This is the main piece of a vacuum plate that hangs under a cordless lifter and grips stone slabs. Datum: the plate's centre, x along the lifter's short side.
- Above: an oval foam seal, 287 x 173 mm outside and 18 mm wide.
- Four latches with their fronts at (±82, ±91.3), turned 15° off x. Each has four M4 screws on 20 x 30 mm, centred 18.6 mm behind its front, in inserts 8 mm long and 6.3 mm over the knurls.
- M5 sling eyes at (±112, ±60), with 270 N up on each. Each is screwed on from below through an 18 mm washer and a steel sleeve, 8 mm across and 5 mm long; a coat on the screw's thread seals it.
- Below: a square seal frame, 400 mm outside with corners of R6, 354 mm inside, 2 mm thick; a sprung slide at the middle of each side; 21 rubber stops.
- Load: 1,080 N up through the latches; 3.2 kN of air pressure down onto the stops.
- Passes 1,500 L/min inside the oval. No other leaks.
- At most 460 mm square; 0 to 60 °C, wet.
- 3,000 a year.

So many seats on one airtight plate call for a single moulding, and 3,000 a year carries the mould. PA6-GF30 gives stiffness when warm. The deck is 3.8 mm thick, with 2.6 mm ribs, 5.5 mm deep, at a 21 mm pitch. The grille has the same pitch, so the ribs run under its bars and leave about 2,600 mm² open: 9.6 m/s at full flow. The sprue enters at the solid middle cell.

The frame's channel is 402 mm outside and 352 mm inside at its floor, 1 mm of play a side for shrinkage. A slotted double rim takes the outside to 416 mm without a thick section.

Two walls 3 mm high keep the oval foam from being sucked inward. The insert holes are blind, 9 mm deep in bosses, so the latch screws can't leak. Outside the grille only the eyes pierce the deck; each has a seat for a sealing washer. Rings 2 mm high locate the latches. Ribs, channel and grille have 1° of draft.

The model, in build123d:

```python
"""Body."""

import math
from build123d import *

DRAFT = 1  # moulded walls
PLAY = 0.2  # a side, between moulded pieces
LEAD_IN = 0.4
GATE_ROOM = 0.7  # free before a gate, whose vestige stands 0.5 at most
SIZE, HEIGHT, CORNER_R = 416, 17.3, 13
SKIRT_TOP, SKIRT_DRAFT, SHOULDER_DRAFT = 11.5, 5, 35
DECK_TOP = 14.3
DECK_WALL = 3.8
DECK_UNDER = DECK_TOP - DECK_WALL
BEAD_SIZE, BEAD_WIDTH, BEAD_DRAFT = 405, 2.4, 5
BEAD_R, BEAD_ROOT_R, LEDGE_R, SHOULDER_R = 0.8, 2, 1, 2
FIELD, FIELD_R, FIELD_BORDER = 320, 10, 1.5
PANEL_FROM, PANEL_WIDTH, PANEL_R = 122, 120, 2  # the two smooth label panels
COMB_PITCH, COMB_RIB, COMB_HEIGHT, COMB_SHIFT = 12, 1.4, 0.7, 2.5
COMB_TOP = DECK_TOP + COMB_HEIGHT
OVAL_LENGTH, OVAL_WIDTH = 287, 173
OVAL_SIDE_R, OVAL_CORNER_R, OVAL_END_R = 360, 55, 100
FOAM_WIDTH = 18
SEAT_WALL, SEAT_PLAY, SEAT_R = 1.6, 0.1, 0.5
LANDING = 7.5  # smooth band under the lifter's rim
PITCH = 21  # of the grille and of the ribs under it
GRILLE_COLUMNS, GRILLE_ROWS, GRILLE_BAR, GRILLE_R = 3, 5, 6, 1.2
GATE_RING_D, GATE_RING_WIDTH, GATE_RING_HEIGHT = 19, 0.8, 0.4
SEAL_SIZE = 400
SEAL_BAR = 23
SEAL_PLAY = 1  # a side, at the channel's floor, for the scatter of shrinkage
RIB_EDGE = 5  # height of the ribs' free edges
RIB, RIB_COUNT = 2.6, 16
CHANNEL_OUT, CHANNEL_IN = SEAL_SIZE + 2 * SEAL_PLAY, SEAL_SIZE - 2 * (SEAL_BAR + SEAL_PLAY)
CHANNEL_WALL, WALL_EDGE, GUSSET = 2.5, 2, 2.6  # the channel's inner wall reaches below the ribs' edges, backed by gussets
RIB_FIELD = CHANNEL_IN - 2 * CHANNEL_WALL
RIM_SLOT_IN, RIM_SLOT_OUT = 406, 410.5
LEAST_POCKET = 1.4  # narrower pockets between ribs and bosses are left full
LATCH_X, LATCH_Y, LATCH_ANGLE = 82, 91.3, 15
HOUSING_LENGTH = 44
HOUSING_WIDTH = 42
BACK_R = 46
RECESS_X = 34.6
SCREW_X, SCREW_PITCH_X, SCREW_PITCH_Y = 18.6, 20, 30
CHAMBER_FRONT = 5
CHAMBER_WIDTH = 9.9
BARREL_WIDTH = 8.4
STROKE = 9
CATCH_X = CHAMBER_FRONT + STROKE  # the collar's front face when the pin is caught
BUSH_LENGTH = 4
BUSH_FLANGE = 1.1
BUSH_NECK = 1.6
SPRING_SEAT = RECESS_X - BUSH_LENGTH
GUIDE_X = SPRING_SEAT + BUSH_FLANGE
GUIDE_THICK = BUSH_NECK - PLAY
GUIDE_POCKET_D = 4  # in the deck, under the gate on the guide plate's foot
WEB_THICK = 2
WEB_X = CATCH_X - WEB_THICK / 2
INSERT_KNURL_D = 6.3
INSERT_GRIP = 0.5  # the moulded hole is so much under the knurls' crests, and its melt fills them
INSERT_HOLE_D, INSERT_HOLE, INSERT_BOSS_D, INSERT_BOSS_END = INSERT_KNURL_D - INSERT_GRIP, 9, 11.6, 3.6
PILOT_PLAY, PILOT_HEIGHT, PILOT_BORE, PILOT_X = 0.3, 2, 5.2, 25  # rings that locate the housing and seat the button spring
EYE_X = 112
EYE_Y = 60
EYE_PAD_D = 20
EYE_SEAT_D = 16.5
SLEEVE_LENGTH = 5
SLEEVE_HOLE_D = 7.9
WASHER_SEAT = DECK_TOP - SLEEVE_LENGTH
GASKET_SEAT_D = 12.4
GASKET_SEAT = 0.8
EYE_WELL_D, EYE_BOSS_D = 18.8, 23.4
SLIDER_BACK = 151
LOCK_SEAT = 6.5 * PITCH + RIB / 2  # the rib whose post backs the spring's whole end coil
SADDLE_X = 141.5
TUNNEL_R = 2.8
LOCK_SCREWS = [(164.5, -19.5), (164.5, 19.5), (129.5, 0)]
PEG_D = 2.2
PEG_HEIGHT = 2
LOCK_PEGS = [(152, -PITCH / 2), (152, PITCH / 2)]
ST_PILOT_D = 2.3
ST_PILOT = 7.7
ST_BOSS_D = 6.4
LOCK_SPRING = dict(wire=0.5, outer=5, active_coils=7, free_length=17, fitted_length=SLIDER_BACK - LOCK_SEAT)
CORNERS = [(1, -1), (1, 1), (-1, 1), (-1, -1)]
HEADINGS = [sy * (90 - sx * (90 - LATCH_ANGLE)) for sx, sy in CORNERS]
LATCH_PLAN = [Pos(sx * LATCH_X, sy * LATCH_Y) * Rot(0, 0, turn) for (sx, sy), turn in zip(CORNERS, HEADINGS)]
EYE_PLAN = [Pos(sx * EYE_X, sy * EYE_Y) * Rot(0, 0, turn) for (sx, sy), turn in zip(CORNERS, HEADINGS)]
LOCK_PLAN = [Rot(0, 0, 90 * k) for k in range(4)]
LATCH_SCREWS = [(SCREW_X + i * SCREW_PITCH_X / 2, j * SCREW_PITCH_Y / 2) for i in (-1, 1) for j in (-1, 1)]
INSERT_PLAN = [latch * Pos(x, y) for latch in LATCH_PLAN for x, y in LATCH_SCREWS]
LOCK_SCREW_PLAN = [lock * Pos(x, y) for lock in LOCK_PLAN for x, y in LOCK_SCREWS]
ON_BASE = (Align.CENTER, Align.CENTER, Align.MIN)
HANGING = (Align.CENTER, Align.CENTER, Align.MAX)
FROM_X = (Align.MIN, Align.CENTER)
FLIPPED = Rot(180, 0, 0)


def tan(degrees):
    return math.tan(math.radians(degrees))


def level(z):
    return Plane.XY.offset(z)


def edges_at(builder, z):
    return builder.edges().filter_by_position(Axis.Z, z - 0.01, z + 0.01).filter_by(Plane.XY)


def drafted(sketch, wide_z, narrow_z, angle):
    """A sketch at the height wide_z, extruded up or down to narrow_z with its draft."""
    with BuildPart() as prism:
        extrude(sketch, abs(narrow_z - wide_z), taper=angle)
    return Pos(0, 0, wide_z) * (prism.part if narrow_z > wide_z else prism.part.mirror(Plane.XY))


def oblong(length, width, radius=0, x=0):
    with BuildSketch() as outline:
        with Locations((x, 0)):
            Rectangle(length, width)
        if radius:
            fillet(outline.vertices(), radius)
    return outline.sketch


def rim_square(size):
    """A square whose corners are concentric with the body's."""
    return oblong(size, size, CORNER_R - (SIZE - size) / 2)


def oval_arcs(grow):
    """Centre, radius, start angle and sweep of the oval's eight arcs, offset from the foam's outside."""
    side, end = Vector(OVAL_WIDTH / 2 - OVAL_SIDE_R, 0), Vector(0, OVAL_LENGTH / 2 - OVAL_END_R)
    a, b, c = OVAL_SIDE_R - OVAL_CORNER_R, OVAL_END_R - OVAL_CORNER_R, (end - side).length
    first = math.degrees(math.atan2(end.Y, -side.X) + math.acos((a * a + c * c - b * b) / (2 * a * c)))
    corner = side + Vector(a, 0).rotate(Axis.Z, first)
    second = math.degrees(math.atan2(corner.Y - end.Y, corner.X))
    half = [(side, OVAL_SIDE_R, -first, 2 * first), (corner, OVAL_CORNER_R, first, second - first),
            (end, OVAL_END_R, second, 180 - 2 * second), (Vector(-corner.X, corner.Y), OVAL_CORNER_R, 180 - second, second - first)]
    return [(centre.rotate(Axis.Z, turn), r + grow, start + turn, span) for turn in (0, 180) for centre, r, start, span in half]


def oval(grow):
    with BuildSketch() as outline:
        with BuildLine():
            for arc in oval_arcs(grow):
                CenterArc(*arc)
        make_face()
    return outline.sketch


def latch_footprint(grow):
    with BuildSketch() as footprint:
        with Locations((-grow, 0)):
            Rectangle(2 * HOUSING_LENGTH, HOUSING_WIDTH + 2 * grow, align=FROM_X)
        with Locations((HOUSING_LENGTH - BACK_R, 0)):
            Circle(BACK_R + grow, mode=Mode.INTERSECT)
    return footprint.sketch


def comb_field(inset):
    """The honeycomb's field, without the label panels and the band round the oval."""
    with BuildSketch() as field:
        RectangleRounded(FIELD - 2 * inset, FIELD - 2 * inset, FIELD_R - inset)
        with PolarLocations(PANEL_FROM - inset + FIELD / 4, 2):
            RectangleRounded(FIELD / 2, PANEL_WIDTH + 2 * inset, PANEL_R + inset, mode=Mode.SUBTRACT)
        fillet([corner for corner in field.vertices() if abs(corner.X) > FIELD / 2 - FIELD_R and abs(corner.Y) < PANEL_WIDTH], PANEL_R - inset)
        add(oval(LANDING + inset), mode=Mode.SUBTRACT)
    return field.sketch


def roomy(sketch, least):
    """Those pockets of a sketch that are wide enough for the mould's steel."""
    return Sketch([face for face in sketch.faces() if 4 * face.area / sum(edge.length for edge in face.edges()) > least])


def comb_cells():
    """The honeycomb's cells; the field stays solid under the latches and the eyes."""
    column = COMB_PITCH * math.cos(math.radians(30))
    count = math.ceil(FIELD / 2 / column)
    centres = [(i * column, COMB_SHIFT + (j + i % 2 / 2) * COMB_PITCH) for i in range(-count, count + 1) for j in range(-count, count)]
    with BuildSketch() as solid:
        Rectangle(SIZE, SIZE)
        add(comb_field(FIELD_BORDER), mode=Mode.SUBTRACT)
        with Locations(*LATCH_PLAN):
            add(latch_footprint(1))
        with Locations(*EYE_PLAN):
            Circle(EYE_PAD_D / 2)
    with BuildSketch(level(DECK_TOP)) as cells:
        with Locations(*centres):
            RegularPolygon((COMB_PITCH - COMB_RIB) / 2, 6, major_radius=False)
        add(solid.sketch, mode=Mode.SUBTRACT)
    return roomy(cells.sketch, COMB_RIB)


def grille():
    with BuildSketch() as openings:
        with GridLocations(PITCH, PITCH, GRILLE_COLUMNS, GRILLE_ROWS):
            Rectangle(PITCH - GRILLE_BAR, PITCH - GRILLE_BAR)
        Rectangle(PITCH, PITCH, mode=Mode.SUBTRACT)
        for turn in (45, -45):
            Rectangle(3 * PITCH * math.sqrt(2), GRILLE_BAR, rotation=turn, mode=Mode.SUBTRACT)
        fillet(openings.vertices(), GRILLE_R)
    return openings.sketch


def cell_middle(v):
    return PITCH * round(v / PITCH)


def rib_cells():
    """The pockets between the ribs, the diagonals and the bosses."""
    span = RIB_FIELD
    with BuildSketch(level(RIB_EDGE)) as cells:
        Rectangle(span, span)
        with GridLocations(PITCH, 0, RIB_COUNT, 1):
            Rectangle(RIB, span, mode=Mode.SUBTRACT)
        with GridLocations(0, PITCH, 1, RIB_COUNT):
            Rectangle(span, RIB, mode=Mode.SUBTRACT)
        with PolarLocations(PITCH / math.sqrt(2), 4, 45):
            Rectangle(span, RIB, align=FROM_X, mode=Mode.SUBTRACT)
        with Locations(*LOCK_PLAN):
            with Locations((LOCK_SEAT, 0)):
                Rectangle(CHANNEL_IN / 2 + 1 - LOCK_SEAT, PITCH - RIB, align=FROM_X)
            with Locations((SADDLE_X, 0)):
                Rectangle(RIB, PITCH, mode=Mode.SUBTRACT)
            with Locations(*[(cell_middle(x), y) for x, y in LOCK_SCREWS]):
                Rectangle(PITCH, RIB, mode=Mode.SUBTRACT)
        with Locations(*LOCK_SCREW_PLAN):
            Circle(ST_BOSS_D / 2, mode=Mode.SUBTRACT)
        with Locations(*INSERT_PLAN):
            Circle(INSERT_BOSS_D / 2, mode=Mode.SUBTRACT)
        for x, y, _ in (at.position for at in INSERT_PLAN):
            if max(abs(x - cell_middle(x)), abs(y - cell_middle(y))) < (PITCH - RIB - INSERT_BOSS_D) / 2:  # a boss that touches no rib is tied in
                with Locations((cell_middle(x), y), Pos(x, cell_middle(y)) * Rot(0, 0, 90)):
                    Rectangle(PITCH, RIB, mode=Mode.SUBTRACT)
        with Locations(*EYE_PLAN):
            Circle(EYE_BOSS_D / 2, mode=Mode.SUBTRACT)
    return roomy(cells.sketch, LEAST_POCKET)


def seat_wall(outside):
    with BuildPart() as wall:
        add(drafted(oval(outside), DECK_TOP, HEIGHT, DRAFT))
        add(drafted(oval(outside - SEAT_WALL + SEAT_PLAY), HEIGHT, DECK_TOP, DRAFT), mode=Mode.SUBTRACT)
        fillet(edges_at(wall, HEIGHT), SEAT_R)
    return wall.part


def gusset():
    """Backs the channel's inner wall at the end of a rib."""
    with BuildPart() as wedge:
        with BuildSketch(Plane.XZ):
            Polygon((-GUSSET, 0), (0, -GUSSET), (CHANNEL_WALL / 2, -GUSSET), (CHANNEL_WALL / 2, 0), align=None)
        extrude(amount=RIB / 2, both=True)
    return wedge.part


with BuildPart() as body:
    # Skirt, shoulder and edge bead
    extrude(rim_square(SIZE), SKIRT_TOP, taper=SKIRT_DRAFT)
    extrude(body.faces().sort_by(Axis.Z)[-1], DECK_TOP - SKIRT_TOP, taper=SHOULDER_DRAFT)
    fillet(edges_at(body, SKIRT_TOP) + edges_at(body, DECK_TOP), SHOULDER_R)
    add(drafted(rim_square(BEAD_SIZE), DECK_TOP, HEIGHT, BEAD_DRAFT))
    fillet(body.faces().filter_by(Plane.XY).sort_by(Axis.Z)[1].inner_wires()[0].edges(), LEDGE_R)
    add(drafted(rim_square(BEAD_SIZE - 2 * BEAD_WIDTH), HEIGHT, DECK_TOP, BEAD_DRAFT), mode=Mode.SUBTRACT)
    fillet(edges_at(body, HEIGHT), BEAD_R)
    fillet(body.faces().filter_by_position(Axis.Z, DECK_TOP - 0.01, DECK_TOP + 0.01).sort_by(SortBy.AREA)[-1].edges(), BEAD_ROOT_R)

    # The two walls of the oval seat
    for outside in (SEAT_PLAY + SEAT_WALL, -FOAM_WIDTH - SEAT_PLAY):
        add(seat_wall(outside))

    # Channel for the working seal with its inner wall, and the slots that core out the rim
    extrude(rim_square(CHANNEL_OUT + 2 * DECK_UNDER * tan(DRAFT)), DECK_UNDER, taper=DRAFT, mode=Mode.SUBTRACT)
    chamfer(body.faces().sort_by(Axis.Z)[0].inner_wires()[0].edges(), LEAD_IN)
    add(drafted(oblong(CHANNEL_IN, CHANNEL_IN), DECK_UNDER, WALL_EDGE, DRAFT))
    mouth = RIB_FIELD + 2 * (RIB_EDGE - WALL_EDGE) * tan(DRAFT)
    add(drafted(oblong(mouth, mouth), WALL_EDGE, RIB_EDGE, DRAFT), mode=Mode.SUBTRACT)
    rib_ends = [(RIB_FIELD / 2, side * (k + 0.5) * PITCH) for k in range(1, RIB_COUNT // 2) for side in (-1, 1)]
    with Locations(Pos(0, 0, RIB_EDGE)), Locations(*LOCK_PLAN), Locations(*rib_ends):
        add(gusset())
    with BuildSketch():
        add(rim_square(RIM_SLOT_OUT))
        add(rim_square(RIM_SLOT_IN), mode=Mode.SUBTRACT)
        with GridLocations(PITCH, 0, RIB_COUNT + 2, 1):
            Rectangle(RIB, SIZE, mode=Mode.SUBTRACT)
        with GridLocations(0, PITCH, 1, RIB_COUNT + 2):
            Rectangle(SIZE, RIB, mode=Mode.SUBTRACT)
    extrude(amount=DECK_UNDER, taper=DRAFT, mode=Mode.SUBTRACT)

    # Grille, with a ring round the gate
    add(drafted(grille(), DECK_TOP, DECK_UNDER, DRAFT), mode=Mode.SUBTRACT)
    with BuildSketch(level(DECK_TOP)):
        Circle(GATE_RING_D / 2)
        Circle(GATE_RING_D / 2 - GATE_RING_WIDTH, mode=Mode.SUBTRACT)
    extrude(amount=GATE_RING_HEIGHT)

    # The raised field of the honeycomb
    with BuildSketch(level(DECK_TOP)):
        add(comb_field(0))
        with Locations(*LATCH_PLAN):
            add(latch_footprint(0.5))
    extrude(amount=COMB_HEIGHT)

    # Latch seats: locating rings, a pocket under the guide plate's gate, bosses and blind holes for the inserts
    for x, width in ((WEB_X, CHAMBER_WIDTH), (PILOT_X, BARREL_WIDTH)):
        with Locations(Pos(0, 0, COMB_TOP)), Locations(*LATCH_PLAN), Locations((x, 0)):
            Cone((width - PILOT_PLAY) / 2, (width - PILOT_PLAY) / 2 - PLAY, PILOT_HEIGHT, align=ON_BASE)
            Cylinder(PILOT_BORE / 2, PILOT_HEIGHT, align=ON_BASE, mode=Mode.SUBTRACT)
    with Locations(Pos(0, 0, COMB_TOP)), Locations(*LATCH_PLAN), Locations((GUIDE_X + GUIDE_THICK / 2, 0)):
        Cylinder(GUIDE_POCKET_D / 2, GATE_ROOM, align=HANGING, mode=Mode.SUBTRACT)
    with Locations(Pos(0, 0, RIB_EDGE)), Locations(*INSERT_PLAN):
        Cone(INSERT_BOSS_D / 2 - 2 * PLAY, INSERT_BOSS_D / 2 - PLAY, RIB_EDGE - INSERT_BOSS_END, align=HANGING)
    with Locations(Pos(0, 0, COMB_TOP)), Locations(*INSERT_PLAN):
        CounterSinkHole(INSERT_HOLE_D / 2, INSERT_HOLE_D / 2 + LEAD_IN, INSERT_HOLE, 90)

    # Sunk seats for the eyes
    with Locations(Pos(0, 0, DECK_TOP)), Locations(*EYE_PLAN):
        Cylinder(EYE_SEAT_D / 2, COMB_HEIGHT, align=ON_BASE, mode=Mode.SUBTRACT)

    # Under them: wells for the washers, seats for the sealing washers and holes for the sleeves
    with Locations(Pos(0, 0, WASHER_SEAT)), Locations(*EYE_PLAN):
        Cone(EYE_WELL_D / 2 + (WASHER_SEAT - RIB_EDGE) * tan(DRAFT), EYE_WELL_D / 2, WASHER_SEAT - RIB_EDGE, align=HANGING, mode=Mode.SUBTRACT)
        Cylinder(GASKET_SEAT_D / 2, GASKET_SEAT, align=ON_BASE, mode=Mode.SUBTRACT)
        with Locations(Pos(0, 0, GASKET_SEAT) * FLIPPED):
            CounterSinkHole(SLEEVE_HOLE_D / 2, SLEEVE_HOLE_D / 2 + LEAD_IN, SLEEVE_LENGTH, 90)

    # Lock seats: notch for the slider, post and saddle for the spring, pegs and pilot holes for the cover
    with Locations(Pos(0, 0, RIB_EDGE)), Locations(*LOCK_PLAN):
        with Locations((CHANNEL_IN / 2, 0)):
            Box(3 * CHANNEL_WALL, PITCH - RIB, RIB_EDGE - WALL_EDGE, align=HANGING, mode=Mode.SUBTRACT)
        with Locations((LOCK_SEAT - RIB / 2, 0)):
            Cylinder(LOCK_SPRING["outer"] / 2, RIB, rotation=(0, 90, 0))
        with Locations((SADDLE_X, 0)):
            Cylinder(TUNNEL_R, 2 * RIB, rotation=(0, 90, 0), mode=Mode.SUBTRACT)
        with Locations(*LOCK_PEGS):
            Cone(PEG_D / 2 - PLAY, PEG_D / 2, PEG_HEIGHT, align=HANGING)
    with Locations(Pos(0, 0, RIB_EDGE)), Locations(*LOCK_SCREW_PLAN), Locations(FLIPPED):
        CounterSinkHole(ST_PILOT_D / 2, ST_PILOT_D / 2 + LEAD_IN, ST_PILOT, 90)

    # Ribs below, honeycomb above
    extrude(rib_cells(), DECK_UNDER - RIB_EDGE, taper=DRAFT, mode=Mode.SUBTRACT)
    extrude(comb_cells(), 2 * COMB_HEIGHT, mode=Mode.SUBTRACT)

result = body.part
```
